This is the first limb of a hand-guided tapping arm and also the housing for its electrics. It slides on a vertical 40 mm column in two flanged bushes (40 x 44 x 26, flange 53 x 2), and a 10 mm key turns the column with it. Measured from the column's axis, a lead screw runs parallel at 55 mm in a nut with a 24 mm body and four M5 screws on a 35 mm circle; at 545 mm a vertical post with a 36 mm foot, 70 mm long, pressed in and held by an M8 screw from below, carries the forearm. That post brings 200 N m and 320 N down; the column end sees about 400 N m. Inside go a servo drive of 170 x 56 x 110 mm, a supply, a filter, a resistor and a board, reached from below. The operator needs a 4.3 inch touch panel on the side and a stop switch on top. Mains comes in by a C14 inlet in the rear wall, and the cables to the head leave by an M25x1.5 conduit gland on top. Air for the drive comes in through the tray and leaves through the rear wall, with a filter outside each; the rear one is 150 x 72 mm. Oil mist and chips surround it. Build 300 a year.

A closed housing that also carries bending suits a casting. At 300 a year that means sand-cast A356, then machining and powder coating; a die would not pay.

The drive sets the section. It stands 110 mm high on a tray under a roof whose inside is at 143 mm, which leaves 33 mm for leads. Outside, the arm is 149 mm high and 148 mm wide, with 6 mm walls, and drops to 121 mm toward the post. An 8 mm rim below takes the tray.

The column boss is 120 mm high, so the bushes' centres are 96 mm apart and carry 400 / 0.096 = 4.2 kN each. The deck under the nut is 14 mm. The post's boss is 86 mm across at its widest and leaves about 23 mm of metal round the 36 mm bore at the top.

Through the screen recess the section modulus is about 75 cm3, and 350 N m gives about 5 MPa.

A cast wall keeps the greased screw from the electrics. The outside drafts 1° both ways from a parting 22 mm up.

CAD program (build123d, mm):

```python
"""Swing arm."""

import functools
import math
from typing import NamedTuple
from build123d import *

NORTH = (0, 1, 0)
SOUTH = (0, -1, 0)
UP = (0, 0, 1)
DOWN = (0, 0, -1)
SIDES = (-1, 1)
PITCH = {3: 0.5, 4: 0.7, 5: 0.8, 6: 1, 8: 1.25, 10: 1.5, 12: 1.75}  # ISO 261, coarse
CLEAR = {3: 3.4, 4: 4.5, 5: 5.5, 6: 6.6, 8: 9, 10: 11}  # ISO 273, medium
LEAD_IN = 0.5  # chamfer at the mouth of a seat that names no other
PLAY = 0.04  # half of it comes off the width of the guide key's way, so that the key sits tight
POINT_ANGLE = 140  # of the drills
DRAFT = 1


class Holes(NamedTuple):
    """Like holes: their mouths, the way these face, size and depth. kind: drill, tap or fit (reamed or bored); head: a counterbore's diameter and depth; lead: the chamfer at a fit's mouth."""

    at: list
    way: tuple
    d: float
    depth: float
    kind: str = "drill"
    blind: bool = False
    head: tuple = ()
    fine: float = 0
    lead: float = LEAD_IN

    @property
    def pitch(self):
        return self.fine or PITCH[self.d]

    @property
    def core(self):
        return round(self.d - self.pitch + 0.001, 1) if self.kind == "tap" else self.d

    @property
    def drilled(self):
        return self.depth + (3 * self.pitch if self.kind == "tap" and self.blind else 0)


def polar(r, angle, z=0):
    return (r * math.cos(math.radians(angle)), r * math.sin(math.radians(angle)), z)


def circle_of(count, diameter, z=0, first=0):
    return [polar(diameter / 2, first + 360 * k / count, z) for k in range(count)]


def grid(dx, dy, z=0, x=0, y=0):
    return [(x + i * dx / 2, y + j * dy / 2, z) for i in SIDES for j in SIDES]


GUIDE_KEY = 10
GUIDE_KEY_Y = 15.6
BUSH_FLANGE_T = 2
COLUMN_SEAT = 44
SCREW_X = 55
NUT_D = 24
NUT_PCD = 35
ARM_L = 545
ARM_PLAN = [(28, 62, 12), (95, 74, 120), (335, 74, 200), (503, 53, 12)]  # along, half width, corner radius
ARM_TOP, ARM_LOW, ARM_SLOPE, ARM_EDGE, ARM_FOOT, ARM_DRAFT = 149, 121, (320, 378), 9, 8, 1
ARM_WALL, ARM_RIM_T, ARM_DECK, ARM_FILLET = 6, 8, 14, 2.5
ARM_OPENING, SCREW_OPENING = [(84, 53, 8), (105, 56, 40), (335, 56, 40), (483, 34, 8)], [(42, 40, 8), (78, 40, 8)]
PARTITION_X, OPENING_STOCK = (SCREW_OPENING[-1][0], ARM_OPENING[0][0]), 2  # a wall keeps the greased lead screw from the electrics
BOSS_R, BOSS_TOP, BOSS_EDGE, SCOOP_R = 52, 120, 6, 34
ELBOW_BOSS_R, ELBOW_BOSS_Z, ELBOW_BOSS_TOP, ELBOW_BOSS_EDGE = 43, 22, 128, 4
PARTING_Z = ELBOW_BOSS_Z
SCREEN_X, RECESS_W, RECESS_Z, RECESS_Y, RECESS_R = 193, 186, 49, -43, 6
PANEL_Z = 95
PANEL_BODY = (104, 60, 26)
PANEL_SCREWS = (116, 62)
SWITCH_X = 139
SWITCH_Y = 20
SWITCH_CUT = (40, 28)
SWITCH_SCREWS = (64, 42)
PLUG_X = 428
PLUG_HOLE = 30
GLAND_X = 346
GLAND_THREAD = 25
GLAND_PITCH = 1.5
GLAND_PAD = 42
GLAND_PAD_T = 2
GLAND_TILT = math.degrees(math.atan2(ARM_TOP - ARM_LOW, ARM_SLOPE[1] - ARM_SLOPE[0]))
GLAND_SEAT = Pos(GLAND_X, 0, ARM_TOP - (GLAND_X - ARM_SLOPE[0]) * math.tan(math.radians(GLAND_TILT))) * Rot(0, GLAND_TILT, 0) * Pos(0, 0, GLAND_PAD_T)
INLET_X, INLET_Y, INLET_Z, INLET_PAD, INLET_CUT, INLET_SCREWS = 296, 70.5, 107, (58, 42), (27.5, 32), 40  # IEC 60320 C14
VENTS_X, VENT_Z, VENT_L, VENT_W = range(120, 241, 20), 75, 60, 6  # in the rear wall
OUTLET_AT, OUTLET_Y = ((VENTS_X[0] + VENTS_X[-1]) / 2, VENT_Z), 71
OUTLET_SIZE = (150, 72)
AIR_FILTER_RIM = (10, 4)
TRAY_SCREWS = [(75, 56.5), (205, 61), (335, 60.5), (465, 43.5)]
EARTH_PAD_AT, EARTH_PAD, EARTH_PITCH = (300, 8), (14, 42, 6), 13  # under the arm's roof
POST_FOOT_D = 36
POST_FOOT_L = 70


def outline(points, plane=Plane.XY):
    """A polygon; a point's third number is its corner radius."""
    with BuildSketch(plane) as sketch:
        with BuildLine():
            Polyline(*[p[:2] for p in points], close=True)
        make_face()
        for u, v, r in (p for p in points if len(p) > 2):
            fillet(sketch.vertices().sort_by_distance((u, v, 0))[0], r)
    return sketch.sketch


def turned(points):
    """A body of revolution about z through (diameter, z); a third number is a chamfer there, or if negative a radius."""
    with BuildPart() as body:
        with BuildSketch(Plane.XZ) as sketch:
            with BuildLine():
                Polyline(*[(p[0] / 2, p[1]) for p in points], close=True)
            make_face()
            for d, z, size in (p for p in points if len(p) > 2):
                (chamfer if size > 0 else fillet)(sketch.vertices().sort_by_distance((d / 2, z, 0))[0], abs(size))
        revolve(axis=Axis.Z)
    return body.part


def block(x, y, z, r=0, along=Axis.Z):
    """A box between the limits x, y and z, its edges along one axis rounded."""
    with BuildPart() as box:
        with Locations((sum(x) / 2, sum(y) / 2, sum(z) / 2)):
            Box(*(abs(b - a) for a, b in (x, y, z)))
        if r:
            fillet(box.edges().filter_by(along), r)
    return box.part


def span(size, middle=0):
    return (middle - size / 2, middle + size / 2)


def facing(point, way):
    return Plane(origin=tuple(point), z_dir=tuple(way)).location


def bores(*groups):
    """The room that these holes take."""
    solids = []
    for h in groups:
        sunk = h.head[1] if h.head else 0
        points = [(0, 0), (h.head[0], 0), (h.head[0], -sunk), (h.d, -sunk)] if h.head else [(0, 0), (h.d, 0)]
        if h.kind == "fit":
            points[-1:] = [(h.d + 2 * h.lead, -sunk), (h.d, -sunk - h.lead)]
        points.append((h.d, -h.depth))
        if h.kind == "tap" and h.blind:
            points += [(h.core, -h.depth), (h.core, -h.drilled)]
        points.append((0, -h.drilled - (h.blind and h.kind != "fit") * h.core / 2 / math.tan(math.radians(POINT_ANGLE / 2))))
        hole = turned(points)
        solids += [facing(p, h.way) * hole for p in h.at]
    return solids


def bush_mouth(seat, wall):
    """The far end of a through seat, chamfered for a flanged bush with this wall."""
    return Holes([tuple(Vector(p) - Vector(seat.way) * seat.depth) for p in seat.at], tuple(-Vector(seat.way)), seat.d, 2 * wall, "fit", lead=wall)


def drafted(sketch, amount, way, taper=DRAFT, both=False):
    """A moulded wall or core; it narrows as it rises from its sketch."""
    with BuildPart() as body:
        extrude(sketch, amount=amount, dir=way, taper=taper, both=both)
    return body.part


def frame(u, v, plane, r=0):
    """A rectangle between the limits u and v on a plane."""
    return outline([(u[i], v[j], r)[:3 if r else 2] for i, j in ((0, 0), (1, 0), (1, 1), (0, 1))], plane)


ARM_TOP_HOLES = [
    Holes([(0, 0, BOSS_TOP)], UP, COLUMN_SEAT, BOSS_TOP, "fit", lead=BUSH_FLANGE_T),
    Holes([(ARM_L, 0, ELBOW_BOSS_TOP)], UP, POST_FOOT_D, POST_FOOT_L + 2, "fit", True),
    Holes([(SCREW_X, 0, BOSS_TOP)], UP, NUT_D + 0.5, ARM_DECK),
    Holes([(SCREW_X + x, y, BOSS_TOP) for x, y, _ in circle_of(4, NUT_PCD, first=45)], UP, 5, ARM_DECK, "tap"),
    Holes(grid(*SWITCH_SCREWS, ARM_TOP, SWITCH_X, SWITCH_Y), UP, 3, ARM_WALL, "tap"),
    Holes([(PLUG_X, 0, ARM_LOW)], UP, PLUG_HOLE, ARM_WALL),
]
ARM_MOUTH = bush_mouth(ARM_TOP_HOLES[0], BUSH_FLANGE_T)
TRAY_HOLES = Holes([(x, s * y, 0) for x, y in TRAY_SCREWS for s in SIDES], DOWN, 4, ARM_RIM_T, "tap")
POST_BOLT_HOLE = Holes([(ARM_L, 0, ELBOW_BOSS_Z)], DOWN, CLEAR[8], ELBOW_BOSS_TOP - ELBOW_BOSS_Z - POST_FOOT_L)
PANEL_HOLES = Holes([(x, RECESS_Y, z) for x, z, _ in grid(*PANEL_SCREWS, 0, SCREEN_X, PANEL_Z)], SOUTH, 3, ARM_WALL, "tap")
INLET_HOLES = Holes([(x, INLET_Y, INLET_Z) for x in span(INLET_SCREWS, INLET_X)], NORTH, 3, ARM_WALL, "tap")
OUTLET_SEAT = (span(OUTLET_SIZE[0] + 4, OUTLET_AT[0]), span(OUTLET_SIZE[1] + 2, OUTLET_AT[1]))
EARTH_PAD_Z = ARM_TOP - ARM_WALL - EARTH_PAD[2]
EARTH_PAD_HOLES = Holes([(EARTH_PAD_AT[0], EARTH_PAD_AT[1] + k * EARTH_PITCH, EARTH_PAD_Z) for k in (1, 0, -1)], DOWN, 4, 8, "tap", True)  # earth wires of the mains, the drive and the head; left bare
GUIDE_KEYWAY = (span(GUIDE_KEY - PLAY / 2), (0, GUIDE_KEY_Y + GUIDE_KEY))


def filter_screws(size, z=0, x=0, y=0):
    return grid(size[0] - AIR_FILTER_RIM[0], size[1] - AIR_FILTER_RIM[0], z, x, y)


OUTLET_HOLES = Holes([(x, OUTLET_Y, z) for x, z, _ in filter_screws(OUTLET_SIZE, 0, *OUTLET_AT)], NORTH, 3, ARM_WALL, "tap")
GLAND_HOLE = Holes([tuple(GLAND_SEAT.position)], tuple(Plane(GLAND_SEAT).z_dir), GLAND_THREAD, ARM_WALL + GLAND_PAD_T, "tap", fine=GLAND_PITCH)


def arm_plan(rows, z=0, inset=0):
    last = len(rows) - 1
    half = [(x + inset * ((k == 0) - (k == last)), y - inset, max(r - inset, 4)) for k, (x, y, r) in enumerate(rows)]
    return outline([(x, -y, r) for x, y, r in half] + half[::-1], Plane.XY.offset(z))


def arm_body(inset=0):
    """The housing between the bosses, or with an inset the room in it."""
    shift = inset * math.tan(math.radians(GLAND_TILT / 2))
    side = [(0, -1), (ARM_L, -1), (ARM_L, ARM_LOW - inset), (ARM_SLOPE[1] - shift, ARM_LOW - inset, 20 + inset), (ARM_SLOPE[0] - shift, ARM_TOP - inset, 20 - inset), (0, ARM_TOP - inset)]
    with BuildPart() as body:
        extrude(arm_plan(ARM_PLAN, PARTING_Z, inset), amount=ARM_TOP, dir=UP, taper=ARM_DRAFT)
        extrude(arm_plan(ARM_PLAN, PARTING_Z, inset), amount=PARTING_Z - (ARM_RIM_T if inset else 0), dir=DOWN, taper=ARM_DRAFT)
        extrude(outline(side, Plane.XZ), amount=ARM_TOP, both=True, mode=Mode.INTERSECT)
        roof = [edge for face in body.faces() if face.normal_at().Z > 0.5 for edge in face.edges()]
        fillet([edge for edge in roof if roof.count(edge) == 1], ARM_EDGE - inset)
        fillet(body.faces().sort_by(Axis.Z)[0].edges(), ARM_FOOT - inset)
    return body.part


def arm_boss(r, reach, z0, z1):
    """A boss round x = 0 whose flanks run on to x = reach; it is widest at the parting."""
    with BuildPart() as boss:
        with BuildSketch(Plane.XY.offset(PARTING_Z)) as plan:
            Circle(r)
            with Locations((reach / 2, 0)):
                Rectangle(abs(reach), 2 * r)
            with Locations((reach + math.copysign(r / 2, reach), 0)):
                Rectangle(r, 2 * r, mode=Mode.SUBTRACT)
        extrude(plan.sketch, amount=z1 - PARTING_Z, taper=ARM_DRAFT)
        extrude(plan.sketch, amount=z0 - PARTING_Z, taper=ARM_DRAFT)
        fillet(boss.faces().sort_by(Axis.Z)[0].edges(), BOSS_EDGE)
        fillet(boss.faces().sort_by(Axis.Z)[-1].edges(), BOSS_EDGE)
    return boss.part


def arm_elbow_boss():
    """The round boss at x = 0 for the post, blended into a neck that runs level with the housing's roof."""
    top = 2 * (ELBOW_BOSS_R - (ELBOW_BOSS_TOP - PARTING_Z) * math.tan(math.radians(ARM_DRAFT)))
    with BuildPart() as boss:
        add(drafted(frame((ARM_PLAN[-1][0] - 2 * ARM_EDGE - ARM_L, 0), span(2 * ELBOW_BOSS_R - 2), Plane.XY.offset(PARTING_Z)), ARM_LOW - PARTING_Z, UP))
        fillet(boss.faces().sort_by(Axis.Z)[-1].edges().filter_by(Axis.X), BOSS_EDGE)
        add(turned([(0, PARTING_Z), (2 * ELBOW_BOSS_R, PARTING_Z), (top, ELBOW_BOSS_TOP, -ELBOW_BOSS_EDGE), (0, ELBOW_BOSS_TOP)]))
        fillet([edge for edge in boss.edges(Select.NEW) if edge.center().Z > PARTING_Z + 1], ARM_FILLET)
    return boss.part


def arm_scoop(r, z):
    """The hollow between the two shoulders, from which the lead screw rises."""
    with BuildPart() as scoop:
        with BuildSketch(Plane.XY.offset(z)):
            SlotCenterToCenter(2 * SCREW_X, 2 * r)
        extrude(amount=ARM_TOP - z + 1, taper=-8)
        fillet(scoop.faces().sort_by(Axis.Z)[0].edges(), 4)
    return scoop.part


@functools.cache
def arm_skin():
    with BuildPart() as skin:
        add(arm_body())
        add(arm_scoop(SCOOP_R, BOSS_TOP), mode=Mode.SUBTRACT)
        add(arm_boss(BOSS_R, ARM_PLAN[0][0] + 2 * ARM_EDGE, 0, BOSS_TOP))
        add(Pos(ARM_L, 0, 0) * arm_elbow_boss())
        add(GLAND_SEAT * turned([(0, -4), (GLAND_PAD + 8, -4), (GLAND_PAD, 0), (0, 0)]))
    return skin.part


@functools.cache
def arm_room():
    with BuildPart() as room:
        add(arm_body(ARM_WALL))
        add(arm_scoop(SCOOP_R + ARM_WALL - 2, BOSS_TOP - ARM_DECK), mode=Mode.SUBTRACT)
        fillet(room.edges(Select.NEW), ARM_FILLET)
        add(block(span(RECESS_W + 2 * ARM_WALL, SCREEN_X), (-ARM_TOP, RECESS_Y + ARM_WALL), (RECESS_Z - ARM_WALL, 2 * ARM_TOP), RECESS_R + ARM_WALL, Axis.Y), mode=Mode.SUBTRACT)
        fillet(room.edges(Select.NEW), ARM_FILLET)
        add(block(PARTITION_X, span(2 * ARM_TOP), (0, ARM_TOP)), mode=Mode.SUBTRACT)
        add(drafted(frame(*[span(size + 2, middle) for size, middle in zip(EARTH_PAD, EARTH_PAD_AT)], Plane.XY.offset(EARTH_PAD_Z + EARTH_PAD[2]), 4), EARTH_PAD[2], DOWN, 5), mode=Mode.SUBTRACT)
        extrude(arm_plan(ARM_OPENING, -1, OPENING_STOCK), amount=ARM_RIM_T + 2, dir=UP)
        extrude(arm_plan(SCREW_OPENING, -1), amount=ARM_RIM_T + 2, dir=UP)
    return room.part


with BuildPart() as arm:
    add(arm_skin())
    add(arm_room(), mode=Mode.SUBTRACT)
    extrude(arm_plan(ARM_OPENING), amount=ARM_RIM_T + 1, dir=UP, mode=Mode.SUBTRACT)  # milled, so that the units on the tray pass
    add(block(*GUIDE_KEYWAY, (0, BOSS_TOP)), mode=Mode.SUBTRACT)
    add(block(OUTLET_SEAT[0], (OUTLET_Y, ARM_TOP), OUTLET_SEAT[1], 4, Axis.Y), mode=Mode.SUBTRACT)
    add(block(span(RECESS_W, SCREEN_X), (-ARM_TOP, RECESS_Y), (RECESS_Z, 2 * ARM_TOP), RECESS_R, Axis.Y), mode=Mode.SUBTRACT)
    add(block(span(PANEL_BODY[0] + 1, SCREEN_X), (RECESS_Y, RECESS_Y + ARM_WALL), span(PANEL_BODY[1] + 1, PANEL_Z), 6, Axis.Y), mode=Mode.SUBTRACT)
    add(block(span(SWITCH_CUT[0], SWITCH_X), span(SWITCH_CUT[1], SWITCH_Y), (ARM_TOP - ARM_WALL, ARM_TOP), 4), mode=Mode.SUBTRACT)
    add(block(span(INLET_PAD[0], INLET_X), (INLET_Y, ARM_TOP), span(INLET_PAD[1], INLET_Z), 4, Axis.Y), mode=Mode.SUBTRACT)
    add(block(span(INLET_CUT[0], INLET_X), (INLET_Y - 2 * ARM_WALL, ARM_TOP), span(INLET_CUT[1], INLET_Z), 2, Axis.Y), mode=Mode.SUBTRACT)
    with BuildSketch(Plane.XZ.offset(2 * ARM_WALL - INLET_Y)):
        with Locations(*[(x, VENT_Z) for x in VENTS_X]):
            SlotOverall(VENT_L, VENT_W, rotation=90)
    extrude(amount=-4 * ARM_WALL, mode=Mode.SUBTRACT)
    add(bores(*ARM_TOP_HOLES, ARM_MOUTH, TRAY_HOLES, POST_BOLT_HOLE, PANEL_HOLES, INLET_HOLES, OUTLET_HOLES, EARTH_PAD_HOLES, GLAND_HOLE), mode=Mode.SUBTRACT)

result = arm.part
```
